- Guides a 6 mm shutter shaft where it enters vacuum, and keeps its two O-rings in their bore.
- Datum: mouth of the bore, on the vacuum side.
- Bore 9 mm. An inside groove of 9.7 mm runs from 2.6 to 4.6 mm deep. The first O-ring's room begins at 6 mm.
- The face round the mouth is flat to 17 mm diameter.
- Room air behind the O-rings pushes them toward the vacuum: 0.101 × π/4 × (9² − 6²) = 3.6 N.
- Slow turning, by hand or through 85°. No oil, no trapped air.
- Fitted from the vacuum side before the shaft goes in; O-rings are changed now and then.
- Two per machine, 80 a year.

A bearing that may not be oiled in vacuum and has to snap into a groove suits PTFE. It is turned from rod in one chucking and then slit.

The body is 9 mm and 6 mm long, so it ends where the O-ring's room begins. A barb stands out 0.3 mm all round, with its square side 2.65 mm below the flange, just behind the groove's upper edge. To pass the bore the barb must lose π × 0.6 = 1.9 mm of circumference; the slit is 2.5 mm wide and allows it. A long taper behind the barb leads it in.

The bore is 6.1 mm. Once the shaft is in, the bush can close by only 0.05 mm a side, far less than the barb's 0.3, so 3.6 N can't push it out. Pulling the shaft frees it again for service.

The slit also vents the space in front of the first O-ring. A flange of 15 × 1.5 mm stops the bush at the mouth and gives a grip.

CAD program (build123d, mm):

```python
"""Seal bush."""

from functools import cache
from build123d import *

SHAFT_D = 6
SEAL_BORE = 9
BUSH_L = 6
BUSH_FLANGE = (15, 1.5)
BARB = 0.3
BARB_NECK = 2.65
BUSH_SLIT = 2.5
UP = (Align.CENTER, Align.CENTER, Align.MIN)


def outline(points, plane=Plane.XZ):
    with BuildSketch(plane) as sketch:
        Polygon(*points, align=None)
    return sketch.sketch


def turn(*points):
    revolve(outline(points), Axis.Z)


def disc(diameter, low, high, mode=Mode.ADD):
    with Locations((0, 0, low)):
        Cylinder(diameter / 2, high - low, align=UP, mode=mode)


def bore(diameter, low, high):
    disc(diameter, low, high, Mode.SUBTRACT)


def slab(size, low, high, radius=0, place=Pos(), mode=Mode.ADD):
    with BuildSketch(Plane(place * Pos(0, 0, low))) as sketch:
        RectangleRounded(*size[:2], radius) if radius else Rectangle(*size[:2])
    extrude(sketch.sketch, high - low, mode=mode)


def pocket(size, low, high, radius=0, place=Pos()):
    slab(size, low, high, radius, place, Mode.SUBTRACT)


@cache
def make_seal_bush():
    """A slit clip bearing that guides the shaft; its barb holds the O-rings in against the air's push."""
    (flange, thickness), r, crest = BUSH_FLANGE, SEAL_BORE / 2, SEAL_BORE / 2 + BARB
    with BuildPart() as bush:
        turn((0, 0), (r, 0), (r, -BARB_NECK), (crest, -BARB_NECK), (crest, -BARB_NECK - 0.5), (r, -BARB_NECK - 1.6), (r, -BUSH_L), (0, -BUSH_L))
        chamfer(bush.edges().sort_by(Axis.Z)[0], 0.3)
        disc(flange, 0, thickness)
        bore(SHAFT_D + 0.1, -BUSH_L, thickness)
        pocket((flange, BUSH_SLIT), -BUSH_L, thickness, place=Pos(-flange / 2, 0))
    return bush.part


result = make_seal_bush()
```
